The lower shaft of a beading machine needs an outboard bearing behind its drive wheel. Design the plate that holds it; 60 a year.

All positions are from the shaft's axis. The bronze bush is 100 mm outside and 20 mm long. The motor's pinion, 114 mm across, has its axis 153 mm below and goes in through the plate. The plate bolts to a welded pedestal with M16 threads 130 mm to each side, 173 and 233 mm below, and is located by 12 mm dowels 203 mm below, also at 130 mm. A sheet-metal grease pan is held on its front by M5 screws at ±50 mm, 199 mm below, and ±70 mm, 153 mm below. A grease pipe, M10 x 1, enters from one side 38 mm below the axis, where the edge must be 75 mm out.

Reckon with 13 kN on the bush, mostly sideways. The pedestal is not accurate to the shaft. Thickness: 24 mm at most.

Since the pedestal does not locate the shaft, the plate has to. With its bush in, it slides on to the journal. Its bolt holes are 19 mm for M16, so it can settle by 1.5 mm in any direction. Once the shaft turns freely it is bolted, and the two dowel holes are reamed through plate and pedestal together.

The plate is 20 mm S235, as thick as the bush is long. The outline is laser cut, and the 100 mm seat is then bored. The head is 150 mm wide, which puts the edge at 75 mm for the grease pipe. It widens to a 310 mm foot for the bolts.

A 118 mm hole lets the pinion through with 2 mm all round. At the neck, 13 kN acting 53 mm above makes only about 9 MPa, so the plate is stiff rather than highly stressed.

A 5 mm drilling leads from the M10 x 1 thread to the seat.

The part in FreeCAD (millimetres):

```python
"""Bearing plate. Carries the tail bush. It finds its place on the wheel's journal, and is then bolted and dowelled to the pedestal."""

import FreeCAD as App
import Part
from FreeCAD import Vector

STRIP_THREAD = 5
Z_LOW = 898
MODULE = 6
WHEEL_TEETH = 34
PINION_TEETH = 17
TAIL_SEAT = 100
TAIL_T = 20
Z_MOTOR = Z_LOW - MODULE * (WHEEL_TEETH + PINION_TEETH) / 2
PLATE_HEAD_W, PLATE_HEAD_R, PLATE_FOOT_W, Z_PLATE_FOOT, Z_PLATE_NECK = 150, 60, 310, (640, 750), 845
PLATE_CORNER_R = 10
PINION_HOLE = MODULE * (PINION_TEETH + 2) + 4
PLATE_BOLT_Y, Z_PLATE_BOLTS, PLATE_BOLT_HOLE, PLATE_DOWEL = 130, (665, 725), 19, (12, 35)
PAN_SCREWS = [(s * y, Z_MOTOR - drop) for y, drop in ((50, 46), (70, 0)) for s in (-1, 1)]
GREASE_PIPE = 10
GREASE_PIPE_BORE = 5
TAIL_GREASE_AT = (165, 860)
TAIL_PIPE_PITCH = 1
TAIL_PIPE_TAP_L = 10
PITCH = {3: 0.5, 4: 0.7, 5: 0.8, 6: 1, 8: 1.25, 10: 1.5, 12: 1.75, 16: 2, 20: 2.5, 24: 3}
SIDES = (-1, 1)
NX = Vector(-1, 0, 0)
PZ = Vector(0, 0, 1)


def drill(shape, places, way, diameter, depth):
    """The piece with holes in it."""
    for at in places:
        shape = shape.cut(Part.makeCylinder(diameter / 2, depth, Vector(*at), way))
    return shape


def tap(shape, places, way, thread, depth, pitch=None):
    """Blind tapped holes; the core hole runs three pitches deeper."""
    pitch = pitch or PITCH[thread]
    shape = drill(shape, places, way, thread, depth)
    return drill(shape, places, way, thread - pitch, depth + 3 * pitch)


PLATE_BOLTS = [(s * PLATE_BOLT_Y, z - Z_LOW) for s in SIDES for z in Z_PLATE_BOLTS]
PLATE_DOWELS = [(s * PLATE_BOLT_Y, sum(Z_PLATE_BOLTS) / 2 - Z_LOW) for s in SIDES]
TAIL_GREASE_PORT = (PLATE_HEAD_W / 2, TAIL_GREASE_AT[1] - Z_LOW, TAIL_T / 2)


def about_shaft(half):
    """An outline that is alike on both sides, through (y, z) of the machine, with its origin on the lower shaft's axis."""
    half = [Vector(y, z - Z_LOW, 0) for y, z in half]
    points = half + [Vector(-p.x, p.y, 0) for p in half[::-1]]
    return Part.Face(Part.makePolygon(points + points[:1]))


def upright_edges(shape):
    """The edges that run through the plate's thickness."""
    return [e for e in shape.Edges if len(e.Vertexes) == 2 and e.BoundBox.ZLength > TAIL_T / 2]


seat = TAIL_SEAT

(bottom, shoulder), head, foot = Z_PLATE_FOOT, PLATE_HEAD_W / 2, PLATE_FOOT_W / 2
port = [TAIL_GREASE_PORT]

part = about_shaft([(foot, bottom), (foot, shoulder), (head, Z_PLATE_NECK), (head, Z_LOW + head)]).extrude(PZ * TAIL_T)
part = part.makeFillet(PLATE_CORNER_R, [e for e in upright_edges(part) if e.CenterOfMass.y < head - 1])
part = part.makeFillet(PLATE_HEAD_R, [e for e in upright_edges(part) if e.CenterOfMass.y > head - 1])

part = drill(part, [(0, 0, 0)], PZ, seat, TAIL_T)
part = drill(part, [(0, Z_MOTOR - Z_LOW, 0)], PZ, PINION_HOLE, TAIL_T)
part = drill(part, [(*at, 0) for at in PLATE_BOLTS], PZ, PLATE_BOLT_HOLE, TAIL_T)
part = drill(part, [(*at, 0) for at in PLATE_DOWELS], PZ, PLATE_DOWEL[0], TAIL_T)
part = drill(part, [(y, z - Z_LOW, 0) for y, z in PAN_SCREWS], PZ, STRIP_THREAD - PITCH[STRIP_THREAD], TAIL_T)
part = drill(part, [(y, z - Z_LOW, 0) for y, z in PAN_SCREWS], PZ, STRIP_THREAD, TAIL_T / 2)
part = tap(part, port, NX, GREASE_PIPE, TAIL_PIPE_TAP_L, TAIL_PIPE_PITCH)
part = drill(part, port, NX, GREASE_PIPE_BORE, head)

result = part
Part.show(result)
```
